A drone's 660 g battery slides in from the tail over a flat deck, on two parallel guides. Design one guide. Lengths run aft from the front end of the pack's case at rest; sideways distances are from the guide's screw line.

- The pack's case is 130 mm long, and its underside runs 3 mm above the deck, resting on the guide.
- A keel along the full case, 1.2 mm thick and 2.4 mm deep, hangs beneath it. Its near face is 3.45 mm inboard of the screw line.
- The pack may travel 0.9 mm forward of its rest; there the guide must stop the keel against a 25 N push.
- M2 threads wait in frames under the 2 mm deck at 98.5 and 127 mm.
- The deck has windows under the guide. It carries the guide only from 7 to 14.5, 37.5 to 45, 66.3 to 73.7, 90 to 102.5 and 123 to 129.5 mm.
- Boards under the deck hang on M2 screws that come up at 10.75, 41.25 and 70 mm and need threads.
- The pack must find its way in by feel.
- 800 a year.

Nearly everything here lies in one flat outline, so I laser-cut it from 3 mm 6061, the height the pack asks for. It is then drilled in a jig, tumbled and anodised.

The bar is 136 mm long and 6.5 mm wide, which leaves 0.2 mm beside the keel. At the front it widens to a 10.5 mm head whose step stands 0.9 mm ahead of the resting keel. The whole end of the keel meets that step: 25 N on 1.2 × 2.4 mm is 9 MPa.

The two frame holes are countersunk, since the pack slides over them. The three board holes are tapped M2 right through.

At the tail both flanks taper inward by 2 mm, and the top has a 2 mm ramp ground on a belt, so a pack held slightly low or to one side still rides up and in. Four slots, 20 × 2.5 mm, take out metal between the screws. The widest window leaves the bar a span of 23 mm: the pack's whole 6.5 N at its middle, on the 4 × 3 mm left beside a slot, bends it with 6 MPa.

The part in FreeCAD (millimetres):

```python
"""Battery rail. The pack's keel meets the head; the other end leads it in.
x runs aft, with the front end of the resting pack's case at x = -48; y = 0 is the screw line, and z = 0 the top of the deck."""

import FreeCAD as App
import Part
from FreeCAD import Vector

CLEAR = {1.6: 1.8, 2: 2.2, 2.5: 2.7, 3: 3.2}  # ISO 273, fine, but medium for M1.6
SUNK_HEAD = {1.6: 3.0, 2: 4.48}  # ISO 7046 M1.6, ISO 10642 M2
REAR_FRAME_XS = (50.5, 79)
STACK = 30.5  # standard square of flight electronics
RAIL_XS, RAIL_W, RAIL_H, RAIL_HEAD, RAIL_RAMP, RAIL_SLOT = (-52, 84), 6.5, 3, 2, 2, (20, 2.5)
ESC_X = -22
FLOW_X = 22
PACK_XS = (-48, 82)
OVERTRAVEL = 0.9  # the pack goes so much further in than it rests, so that the latches at its tail can catch; their float and tilt take 0.3 of it, and the scatter of case, tail cap, latch and rail 0.5


def outline(*corners):
    """A closed outline through corners."""
    return Part.Face(Part.makePolygon([*corners, corners[0]]))


def symmetric(*half):
    """An outline that is symmetric about its x axis, from the corners on the +y side."""
    corners = [*half, *[(x, -y) for x, y in reversed(half)]]
    return outline(*[Vector(x, y, 0) for x, y in corners])


def drill(places, d, depth):
    return [Part.makeCylinder(d / 2, depth, p - Vector(0, 0, depth)) for p in places]


def countersink(places, size, depth):
    d = CLEAR[size]
    sink = (SUNK_HEAD[size] - d) / 2
    cones = [Part.makeCone(d / 2, SUNK_HEAD[size] / 2, sink, p - Vector(0, 0, sink)) for p in places]
    return drill(places, d, depth) + cones


def slot(x, length, width, depth):
    r = width / 2
    a, b = x - length / 2 + r, x + length / 2 - r
    wire = Part.Wire([
        Part.LineSegment(Vector(a, -r, 0), Vector(b, -r, 0)).toShape(),
        Part.Arc(Vector(b, -r, 0), Vector(b + r, 0, 0), Vector(b, r, 0)).toShape(),
        Part.LineSegment(Vector(b, r, 0), Vector(a, r, 0)).toShape(),
        Part.Arc(Vector(a, r, 0), Vector(a - r, 0, 0), Vector(a, -r, 0)).toShape(),
    ])
    return Part.Face(wire).extrude(Vector(0, 0, depth))


def on_top(xs, z):
    return [Vector(x, 0, z) for x in xs]


(front, rear), half, stop = RAIL_XS, RAIL_W / 2, PACK_XS[0] - OVERTRAVEL
tapped = (ESC_X - STACK / 2, ESC_X + STACK / 2, FLOW_X)

rail = symmetric(
    (front, half + RAIL_HEAD),
    (stop, half + RAIL_HEAD),
    (stop, half),
    (rear - RAIL_RAMP - 0.5, half),
    (rear, half - RAIL_RAMP),
).extrude(Vector(0, 0, RAIL_H))
front_corners = [
    e for e in rail.Edges
    if abs(e.CenterOfMass.x - front) < 0.001 and abs(e.CenterOfMass.z - RAIL_H / 2) < 0.001
]
rail = rail.makeFillet(1, front_corners)

ramp = outline(
    Vector(rear - RAIL_RAMP, -half, RAIL_H),
    Vector(rear, -half, RAIL_H),
    Vector(rear, -half, RAIL_H - RAIL_RAMP),
).extrude(Vector(0, RAIL_W, 0))
rail = rail.cut(ramp)

for tool in countersink(on_top(REAR_FRAME_XS, RAIL_H), 2, RAIL_H) + drill(on_top(tapped, RAIL_H), 2, RAIL_H):
    rail = rail.cut(tool)

screws = tapped + REAR_FRAME_XS
for a, b in zip(screws, screws[1:]):
    rail = rail.cut(slot((a + b) / 2, *RAIL_SLOT, RAIL_H))

result = rail
Part.show(result)
```
